- This plate carries a spray boom's pivot, its lock and its end stop.
- Datum: the pivot's axis; "inward" is toward the machine's middle.
- Pivot stud: 15.9 mm, turning.
- Behind the plate, 7 mm away, the boom's tube sweeps past with a 5 mm disc on it. The disc has lock holes on a 55 mm radius and a curved slot, 10.2 wide, on a 29 mm radius.
- A bought index plunger (M12 × 1.5 body, 12 mm long, 6 mm pin) must engage 55 inward.
- A fixed stop of 10 mm diameter must stand in the slot, 29 inward.
- Support: the rear face of a 25 mm square steel tube, centred below the pivot, its top 35 below the axis.
- Load: 150 N at the boom's end, 450 from the pivot, in any direction, with the boom level or upright. 400 a year.

Locked, the plate takes 150 × 0.45 = 67.5 N m through the plunger: 67.5/0.055 = 1.2 kN on its pin. The plunger needs a full thread, so the plate is as thick as the plunger's body is long, 12 mm. It is S235, laser-cut, with the holes finished in a jig so that pivot, stop and lock keep their distances.

All three lie on one line: a 16 mm bore for the stud, an M6 thread 29 inward and the M12 × 1.5 thread 55 inward. An M6 socket screw makes the stop. Its 10 mm head runs in the slot and, at 6 mm high, stays 1 mm off the boom.

The foot reaches 80 below the pivot and overlaps the post by 45 mm. It is 36 wide, which leaves 5.5 mm beside the tube for a weld. A sloping edge from foot to lock end backs up the arm. Above the post, the worst bending comes from a push fore or aft on the upright boom: 150 × 485/864 = 84 MPa, counting only the foot's 36 mm of width.

CAD program (CadQuery, mm):

```python
"""Boom bracket. x points outward from the pivot."""

import cadquery as cq

EDGE_R = 3  # on the corners of cut plates
BOOM_PIVOT_Z = 860
QUADRANT_HUB_R = 18
LOCK_R = 55
STOP_R = 29
BOOM_BRACKET_T = 12
BOOM_POST_TOP = 825
STUD = (16, 18, 40)

foot, reach, half = BOOM_POST_TOP - BOOM_PIVOT_Z - 45, LOCK_R + 13, QUADRANT_HUB_R
bracket = (
    cq.Workplane("XY")
    .polyline([(-half, foot), (half, foot), (half, half), (-reach, half), (-reach, -half)])
    .close()
    .extrude(BOOM_BRACKET_T)
    .edges("|Z").edges("<Y").fillet(EDGE_R)
    .edges("|Z").edges("<X").fillet(10)
    .edges("|Z").edges(">(1, 1, 0)").fillet(12)
)
bracket = (
    bracket.faces(">Z").workplane(origin=(0, 0, 0))
    .hole(STUD[0])
    .pushPoints([(-LOCK_R, 0)]).hole(12)  # M12 x 1.5 for the index plunger
    .pushPoints([(-STOP_R, 0)]).hole(6)
)

result = bracket
```
